The first gear of a servo's reduction sits on the motor's shaft and drives a much larger wheel. Heights are from the motor's front face, on the shaft's axis.

- Shaft: 0.8 mm, 0.7 mm over one flat; the flat runs from 0.7 to 1.7 mm.
- Wheel: 48 teeth, module 0.2, 20°, shifted by −0.5 module; centre 5.7 mm away, teeth from 1.0 to 1.7 mm; it can rise by 0.1 mm of end play.
- Mesh backlash: 0.04 mm, of which the wheel's teeth give 0.032.
- A fixed roof lies at 1.85 mm.
- Load: 2.75 mN·m at stall, reversing; up to about 24,000 rpm.
- The shop's hob cuts no finer than module 0.3, and holes under 2 mm cannot be reamed or ground.
- 12,000 a year, lightly greased.

The centre distance settles the count: 2 × 5.7 / 0.2 − 48 = 9 teeth. Nine teeth at 20° are undercut unless shifted by at least (17 − 9) / 17 = 0.47 module. I use +0.5, which also balances the wheel's shift and keeps the centre standard. The tips are topped by a tenth of a module, because so much shift makes them pointed.

The teeth are too fine for the hob, so the pinion is moulded in 16MnCr5 round a flatted pin, sized in the bore and case-hardened. The bore has 0.02 mm of play for retaining compound, and the flat carries the torque. Under the teeth 0.34 mm of rim remains, for a tooth load of only 2.75 / 0.9 = 3 N.

It is 1 mm long, the length of the flat. That covers the wheel's whole 0.7 mm face, or 0.6 mm of it when the wheel has risen, and stays 0.15 mm below the roof.

CAD program (CadQuery, mm):

```python
"""Motor pinion. Driven by the flat on the motor's shaft, and held by retaining compound. z = 0 is its underside, 0.7 mm above the motor's front face"""

import math
import cadquery as cq

SNUG_PLAY = 0.02
STAGES = [(0.2, 9, 48, 0.7), (0.2, 13, 47, 0.8), (0.2, 12, 48, 1.5), (0.3, 11, 31, 2.7)]
PRESSURE_ANGLE, SHIFT = 20, 0.5  # pinions are shifted out, wheels in
PINION_THINNING = 0.008  # the wheels' teeth give the rest of the backlash
TOPPING, ROOT_ROUNDING = 0.1, 0.25  # in modules; pinions of under 12 teeth are topped to keep a land
MOTOR_PINION_LENGTH = 1
MOTOR_SHAFT_D = 0.8
MOTOR_FLAT = 0.7


def polar(radius, angle):
    return radius * math.cos(math.radians(angle)), radius * math.sin(math.radians(angle))


def tip_diameter(module, teeth, shift):
    return module * (teeth + 2 + 2 * shift - (2 * TOPPING if teeth < 12 else 0))


def root_diameter(module, teeth, shift):
    return module * (teeth - 2.5 + 2 * shift)


def flank(module, teeth, shift, thinning):
    """One flank from the root's rounding to the tip, as (radius, angle from the tooth's middle): radial under the base circle, then three points of the involute."""
    pressure = math.radians(PRESSURE_ANGLE)
    base = module * teeth / 2 * math.cos(pressure)
    root = root_diameter(module, teeth, shift) / 2 + ROOT_ROUNDING * module
    tip = tip_diameter(module, teeth, shift) / 2
    at_base = (math.pi / 2 + 2 * shift * math.tan(pressure) - thinning / module) / teeth + math.tan(pressure) - pressure
    start = max(base, root)
    rolls = [(r, math.acos(base / r)) for r in (start, (start + tip) / 2, tip)]
    points = [(r, math.degrees(at_base - math.tan(roll) + roll)) for r, roll in rolls]
    return [(root, points[0][1]), *points] if root < base else points


def gear_outline(module, teeth, shift, thinning=PINION_THINNING):
    """Spur teeth, with one tooth on +x."""
    side, pitch = flank(module, teeth, shift, thinning), 360 / teeth
    (root, foot), (tip, _) = side[0], side[-1]
    outline = cq.Workplane("XY").moveTo(*polar(root, -foot))
    for k in range(teeth):
        middle = k * pitch
        rising = [polar(r, middle - angle) for r, angle in side]
        falling = [polar(r, middle + angle) for r, angle in side]
        if len(side) > 3:
            outline = outline.lineTo(*rising[1])
        outline = (
            outline.threePointArc(rising[-2], rising[-1])
            .threePointArc(polar(tip, middle), falling[-1])
            .threePointArc(falling[-2], falling[-3])
        )
        if len(side) > 3:
            outline = outline.lineTo(*falling[0])
        outline = outline.threePointArc(
            polar(root_diameter(module, teeth, shift) / 2, middle + pitch / 2),
            polar(root, middle + pitch - foot),
        )
    return outline.close()


def flatted_shaft(diameter, over_flat, play=0):
    """Section of a shaft's end with one flat, or of the hole that takes it."""
    radius = (diameter + play) / 2
    flat = over_flat + (play - diameter) / 2
    half_width = math.sqrt(radius**2 - flat**2)
    return cq.Workplane("XY").moveTo(flat, half_width).threePointArc((-radius, 0), (flat, -half_width)).close()


play = SNUG_PLAY

module, teeth, _, _ = STAGES[0]
pinion = gear_outline(module, teeth, SHIFT).extrude(MOTOR_PINION_LENGTH)
pinion = pinion.cut(flatted_shaft(MOTOR_SHAFT_D, MOTOR_FLAT, play).extrude(MOTOR_PINION_LENGTH))

result = pinion
```
